A drag chain brings cables to the router's gantry from below its right beam, and it needs a tray so that it doesn't rub on the bench.

Heights are from the bench. Distances inward are from the inner face of the gantry's side plate, which slides past with its lower edge at 13 mm. Lengths are from the beam's middle, positive to the rear.
- The beam's underside is at 40 mm. It has a slot for M4 nuts 38 mm inward.
- The chain is 21 x 14 mm and lies on its side, with a bend radius of 18 mm. Its moving end is bolted flat to the side plate, middle 21.5 mm high.
- Its fixed end needs two M3 screws, 10 mm apart, at +54 mm and at the same height. At full travel the loop reaches -385 mm.

The chain weighs next to nothing, but chips will fall in. The tray is fitted from below. 600 a year.

I bend a long channel, open toward the side plate, from 2 mm 5052 sheet. The chain's load is so small that thin sheet does, and laser cutting puts all holes in the flat.

The web is 33 mm high, so the tray hangs 7 mm clear of the bench. It stands 57 mm inward. The fixed strand on it then runs 41 mm from the moving one, more than the 36 mm that two 18 mm radii need. Two 3.4 mm holes in the web hold the chain's fixed end.

The lower flange is 54 mm wide and carries the chain. It stops 3 mm short of the side plate's face, which sweeps past it. The upper flange is 25 mm wide and takes four M4 screws into the beam's slot.

Since the lower flange would block the key, it has an 8 mm hole under each screw, wide enough for the 7 mm head. At 840 mm long the tray passes the loop's furthest point by 35 mm.

The model, in CadQuery:

```python
"""Chain tray. It hangs under the right beam, open outward; the chain lies on its side on the wide flange, at y = 0.
x runs along the beam from its middle, positive to the rear. y runs up from the tray's underside, 7 mm above the bench.
z runs outward from the web's back, which stands 57 mm inward of the side plate's face."""

import math
import cadquery as cq

M5, M4, M3 = 5, 4, 3
CLEAR = {M5: 5.5, M4: 4.5, M3: 3.4}
GRID = 20
BEAM_D = 2 * GRID
RAIL = dict(w=15, h=15, waist=11, pitch=60, screw=M4, hole=4.5, bore=7.5, sink=5.3, top=28, gap=4.3,
            block_w=34, steel=39.4, cap=7.5, seal=2, along=26, across=26, deep=5, seal_screws=(12.5, 15), nipple=23)
BEAM_L = 1000
FRAME_W = BEAM_L - 2 * RAIL["top"]
MEMBER_H = 2 * GRID
Y_BEAM_X = (FRAME_W - BEAM_D) / 2
ARM_T, SHEET_T, THIN_T, SHEET_R = 4, 3, 2, 2
BEND_R = {ARM_T: 5, SHEET_T: 4, THIN_T: 2}
CHAIN_HOLES = [(s * 5, 0) for s in (-1, 1)]
Y_CHAIN_Y = 54
Y_CHAIN_Z = 21.5
TRAY_L, TRAY_H, TRAY_FLOOR, TRAY_FLANGE, TRAY_X, TRAY_ACCESS = 840, 33, 54, 25, 443, 8
TRAY_HOLES = [(k * 120, Y_BEAM_X + GRID / 2 - TRAY_X) for k in (-3, -1, 1, 3)]
TRAY_CHAIN = (Y_CHAIN_Y, Y_CHAIN_Z + TRAY_H - MEMBER_H)


def shifted(points, dx, dy):
    return [(x + dx, y + dy) for x, y in points]


def bent_strip(thick, width, web, near, far, corner=SHEET_R):
    """A web on z = 0 from y = 0 to y = web, and a flange at each end whose edge lies at z = near and z = far."""
    profile = [(0, 0), (web, 0), (web, far), (web - thick, far),
               (web - thick, thick), (thick, thick), (thick, near), (0, near)]
    strip = cq.Workplane("YZ", origin=(-width / 2, 0, 0)).polyline(profile).close().extrude(width)
    # inside of the bends, then outside
    strip = (
        strip.edges("|X")
        .filter(lambda e: math.isclose(e.Center().z, thick, abs_tol=0.01))
        .fillet(BEND_R[thick])
    )
    strip = (
        strip.edges("|X")
        .filter(lambda e: math.isclose(e.Center().z, 0, abs_tol=0.01))
        .fillet(BEND_R[thick] + thick)
    )
    # free corners of the flanges
    return (
        strip.edges("|Y")
        .filter(lambda e: math.isclose(e.Length(), thick, abs_tol=0.01))
        .fillet(corner)
    )


tray = bent_strip(THIN_T, TRAY_L, TRAY_H, TRAY_FLOOR, TRAY_FLANGE)

# screw holes in the upper flange, access holes in the lower one
for y, d in ((TRAY_H, CLEAR[M4]), (THIN_T, TRAY_ACCESS)):
    tray = tray.cut(
        cq.Workplane("XZ", origin=(0, y, 0)).pushPoints(TRAY_HOLES).circle(d / 2).extrude(THIN_T)
    )

# chain holes in the web
tray = tray.cut(
    cq.Workplane("XY").pushPoints(shifted(CHAIN_HOLES, *TRAY_CHAIN)).circle(CLEAR[M3] / 2).extrude(THIN_T)
)

result = tray
```
